This is the last link of a robot arm: it tilts in a fork and holds the motor that turns the tool. Datum: the tilt axis is y, the tool axis x, crossing at 0.
- Fork: inner faces at y = ±55, free to a radius of 125 mm; tilt ±145°. Its zero mark is on the tip of the drive's side, at x = 70, y = 60, z = 0.
- Drive, at y = +52: output face with a 40 mm recess 2 deep, twelve M4 threads on a 52 circle; 63 N·m rated, 137 peak. Its 35 mm input shaft turns in the recess and stands 1 mm proud of the face; its fixed case, 90 across, ends at y = 53.
- Bearing opposite: 85 outside, 13 wide, outer face at y = -52.
- Tool drive: plate seats at x = 64, 98 across, 80 pilot, eight M4 screws on an 89 circle from 22.5°. Its motor, 78 over the corners, reaches back to x = -82.
- The motor's lead enters through the bearing's side.
- Carries 25 kg at x = 100, in rain and dust.
- 12 a year.

A hollow shell round a motor, with seats on three sides, would waste most of a milled block. It is sand-cast in A356 over one core, and only the seats are machined.

A barrel 100 mm across and 104 long lies on the tilt axis and leaves 3 mm to each fork face. The drive's fixed case is only 1 mm away, so that end is machined right across. The body runs back to x = -100 to cover the motor, well inside the free radius. Walls are 5 mm.

Metal is added where the load enters. The drive bolts to an 11 mm web: 137 N·m on twelve screws at 26 mm is 440 N each, held by friction. A 1.5 mm pilot centres it, and a 37 mm hole clears the turning shaft. The bearing sits in a pressed seat against a 78 mm shoulder. The seat is 0.03 mm tight, which about 35 K of warming takes away, so retaining compound goes in as well. The nose ring is 17 mm deep, so its M4 threads can go 12 mm in without breaking through. A slot in the core's shape leaves way for the motor's lead. If it stopped at y = -38, it would clear the lead but leave the bearing's shoulder 1 mm thick there, and a core can stray by as much. So the slot goes on to y = -40, and the shoulder is plainly open at that place; the rest of it backs the bearing. The slot ends at x = -50, where it has met the room round the motor: further back, at that depth, it would cut into the side wall.

The two flat joints, at the nose and at the drive, have neither a groove nor a gasket, and bare faces would let rain creep in. So both get a thin bead of flange sealant when they are bolted up, at the nose inside the screws, whose heads stand in the rain, and at the drive outside them, since their holes lead into the shell. There the faces round the screws stay dry, so that friction still holds. Whoever opens a joint cleans off the old bead and lays a new one.

The part in CadQuery (millimetres):

```python
"""Wrist housing."""

import math
import cadquery as cq

PITCH = {3: 0.5, 4: 0.7, 5: 0.8, 6: 1, 8: 1.25, 10: 1.5, 12: 1.75, 16: 2, 20: 2.5, 24: 3}
TAP_DRILL = {3: 2.5, 4: 3.3, 5: 4.2, 6: 5, 8: 6.8, 10: 8.5, 12: 10.2, 16: 14, 20: 17.5, 24: 21}
CLEAR = {3: 3.4, 4: 4.5, 5: 5.5, 6: 6.6, 8: 9, 10: 11, 12: 13.5, 16: 17.5, 20: 22}
PLAY = 0.05
LEAD_IN = 0.6
ZERO_MARK = (3.5, 2)  # two spots face each other across a joint at its zero
FLANGE = 100
J6_REDUCER_PCD, J6_REDUCER_COUNT, J6_REDUCER_M, J6_REDUCER_OUT = 89, 8, 4, 30
J6_CUP_FLANGE, J6_CUP_OD = 6, 80  # the motor plate between a reducer and its link
J5_WAVE_SHAFT, J5_WAVE_OUT_PCD, J5_WAVE_OUT_M = 35, 52, 4
WAVE_SCREWS = 12
BEARING_6912 = (60, 85, 13)
BEARING_SHOULDER = 78
BEARING_SEAT = BEARING_6912[1] - 0.03
WRIST_HALF, WRIST_D, WRIST_WALL, WRIST_WEB = 52, 100, 5, 41
WAVE_PILOT = 1.5  # the spigot in a strain wave unit's output
WRIST_NOSE = FLANGE - J6_REDUCER_OUT - J6_CUP_FLANGE
WRIST_ROWS = [(-100, -43, 43, -41, 41, 3), (-40, -46, 46, -44, 44, 3), (15, -48, 48, -47, 47, 2.5), (WRIST_NOSE, -50, 50, -50, 50, 2)]


def boss(axis, d, a, b):
    """A cylinder about the X or Y axis, from a to b."""
    plane, origin = {"X": ("YZ", (a, 0, 0)), "Y": ("ZX", (0, a, 0))}[axis]
    return cq.Workplane(plane, origin=origin).circle(d / 2).extrude(b - a)


def block(x0, x1, y0, y1, z0, z1):
    return cq.Workplane("XY", origin=(x0, y0, z0)).box(x1 - x0, y1 - y0, z1 - z0, centered=False)


def section(x, y0, y1, z0, z1, n, slope):
    """The outline across X at x: y0 to y1 wide at mid height, z0 to z1 high. n: 2 an ellipse, 3 full, 6 nearly square. Both halves lean in from mid by slope, the draft."""
    y, half, mid, edges = (y0 + y1) / 2, (y1 - y0) / 2, (z0 + z1) / 2, []
    for high in (z1 - mid, z0 - mid):
        lean = min(slope * abs(high), 0.6 * half)
        turns = [k * math.pi / 400 for k in range(401)]
        rise = [abs(math.sin(t)) ** (2 / n) if 0 < k < 400 else 0 for k, t in enumerate(turns)]
        fine = [cq.Vector(x, y + (half - lean * r) * math.copysign(abs(math.cos(t)) ** (2 / n), math.cos(t)), mid + high * r) for t, r in zip(turns, rise)]
        run = [0]
        for a, b in zip(fine, fine[1:]):
            run.append(run[-1] + (b - a).Length)
        points, i = [fine[0]], 0
        for k in range(1, 12):
            s = run[-1] * k / 12
            while run[i + 1] <= s:
                i += 1
            points.append(fine[i] + (fine[i + 1] - fine[i]) * ((s - run[i]) / (run[i + 1] - run[i])))
        points.append(fine[-1])
        ways = [cq.Vector(0, -lean, way * high).normalized() * (run[-1] / 12) for way in (1, -1)]
        edges.append(cq.Edge.makeSpline(points, tangents=ways, parameters=list(range(13)), scale=False))
    return cq.Wire.assembleEdges(edges)


def rounded(row, depth):
    """Rows that close the low end over depth, flat with an edge of that radius."""
    x, y0, y1, z0, z1, n = row
    out = []
    for f in (0.12, 0.2, 0.3, 0.4, 0.5, 0.6, 0.7, 0.8, 0.87, 0.93, 0.97, 0.99, 1):
        edge = depth * (1 - f)
        out.append((x + depth * (1 - math.sqrt(1 - f * f)), y0 + edge, y1 - edge, z0 + edge, z1 - edge, n))
    return out


def even(rows):
    """Rows at even steps, on curves that pass through the given ones and never overshoot them: a loft through uneven sections bulges."""
    steps = [math.hypot(b[0] - a[0], max(abs(v - u) for u, v in zip(a[1:5], b[1:5]))) for a, b in zip(rows, rows[1:])]
    rates = [[(v - u) / h for u, v in zip(a, b)] for a, b, h in zip(rows, rows[1:], steps)]
    slopes = [rates[0], *([2 * p * q / (p + q) if p * q > 0 else 0 for p, q in zip(a, b)] for a, b in zip(rates, rates[1:])), rates[-1]]
    out, count = [], min(max(round(sum(steps) / 15), 20), 40)
    for i in range(count):
        s, k = i * sum(steps) / (count - 1), 0
        while k < len(steps) - 1 and s > steps[k]:
            s, k = s - steps[k], k + 1
        t, h = s / steps[k], steps[k]
        out.append([(1 + 2 * t) * (1 - t) ** 2 * a + t * (1 - t) ** 2 * h * p + t * t * (3 - 2 * t) * b + t * t * (t - 1) * h * q for a, b, p, q in zip(rows[k], rows[k + 1], slopes[k], slopes[k + 1])])
    return out


def laid(rows, wall, start, past):
    if wall:
        slope = lambda k, i: (rows[min(k + 1, len(rows) - 1)][i] - rows[max(k - 1, 0)][i]) / (rows[min(k + 1, len(rows) - 1)][0] - rows[max(k - 1, 0)][0])
        inner = [(r[0], *(r[i] + wall * math.hypot(1, slope(k, i)) * (1 if i % 2 else -1) for i in range(1, 5)), r[5]) for k, r in enumerate(rows)]
        first, last = inner[0], inner[-1]
        rows = [(first[0] + wall, *first[1:]), *inner[1:-1], (last[0] + past, *last[1:])]
    return even(rounded(rows[0], start - wall) + rows[1:])


def body(rows, wall=0.0, start=22, past=1.0, draft=1.5):
    """A smooth solid along X through rows (x, y0, y1, z0, z1, n), closed at its low end with an edge radius of start and cut square at the other.
    With wall: the room inside, which runs past the open end."""
    rows = laid(rows, wall, start, past)
    near = [(rows[max(k - 1, 0)], rows[min(k + 1, len(rows) - 1)]) for k in range(len(rows))]
    steep = [min(math.hypot(1, max(abs(b[1] - a[1]), abs(b[2] - a[2])) / (b[0] - a[0])), 4) for a, b in near]
    loft = cq.Solid.makeLoft([section(*r, math.tan(math.radians(draft)) * s) for r, s in zip(rows, steep)])
    return cq.Workplane(obj=loft)


wrist_skin = body(WRIST_ROWS).union(boss("Y", WRIST_D, -WRIST_HALF, WRIST_HALF))

wrist_room = (
    body(WRIST_ROWS, WRIST_WALL)
    .cut(block(WRIST_NOSE - 17, WRIST_NOSE + 5, -60, 60, -60, 60))
    .cut(boss("Y", WRIST_D - 2, WRIST_WEB, WRIST_HALF))
    .cut(boss("Y", WRIST_D - 2, -WRIST_HALF, -WRIST_HALF + BEARING_6912[2] + 3))
    .union(boss("Y", BEARING_SHOULDER, -WRIST_HALF, -10))
    .union(boss("Y", J5_WAVE_OUT_PCD + 12, 0, WRIST_WEB))
    .union(block(-50, 0, -40, 0, -8, 8))  # for the motor's cable, right through the bearing's shoulder
    .union(boss("X", J6_CUP_OD, 24, WRIST_NOSE))
)

# the bearing's seat, with a chamfer on its mouth
seat = (
    cq.Workplane("XY")
    .polyline([
        (0, -WRIST_HALF),
        (BEARING_SEAT / 2 + LEAD_IN, -WRIST_HALF),
        (BEARING_SEAT / 2, -WRIST_HALF + LEAD_IN),
        (BEARING_SEAT / 2, -WRIST_HALF + BEARING_6912[2]),
        (0, -WRIST_HALF + BEARING_6912[2]),
    ])
    .close()
    .revolve(360, (0, 0, 0), (0, 1, 0))
)

pilot = J5_WAVE_SHAFT + 5 - PLAY
spigot = boss("Y", pilot, WRIST_HALF, WRIST_HALF + WAVE_PILOT).faces(">Y").edges().chamfer(0.4)

# flange sealant goes outside these
wave_screws = (
    cq.Workplane("ZX", origin=(0, WRIST_WEB, 0))
    .polarArray(J5_WAVE_OUT_PCD / 2, 0, 360, WAVE_SCREWS)
    .circle(CLEAR[J5_WAVE_OUT_M] / 2)
    .extrude(WRIST_HALF - WRIST_WEB)
)

# and inside these: blind threads, with the tap drill's lead under them
nose_screws = cq.Workplane("YZ", origin=(WRIST_NOSE, 0, 0)).polarArray(J6_REDUCER_PCD / 2, 22.5, 360, J6_REDUCER_COUNT)
threads = nose_screws.circle(J6_REDUCER_M / 2).extrude(-12, combine=False)
drills = nose_screws.circle(TAP_DRILL[J6_REDUCER_M] / 2).extrude(-12 - 3 * PITCH[J6_REDUCER_M], combine=False)

# the spot lines up with the fork's when the tilt is zero
zero_mark = (
    cq.Workplane("ZX", origin=(WRIST_NOSE - 4, WRIST_D / 2 - ZERO_MARK[1], 0))
    .circle(ZERO_MARK[0] / 2)
    .extrude(ZERO_MARK[1] + 3)
)

wrist = (
    wrist_skin
    .cut(wrist_room)
    .cut(seat)
    .union(spigot)
    .cut(boss("Y", J5_WAVE_SHAFT + 2, WRIST_WEB, WRIST_HALF + WAVE_PILOT))
    .cut(wave_screws)
    .cut(threads)
    .cut(drills)
    .cut(zero_mark)
)

result = wrist
```
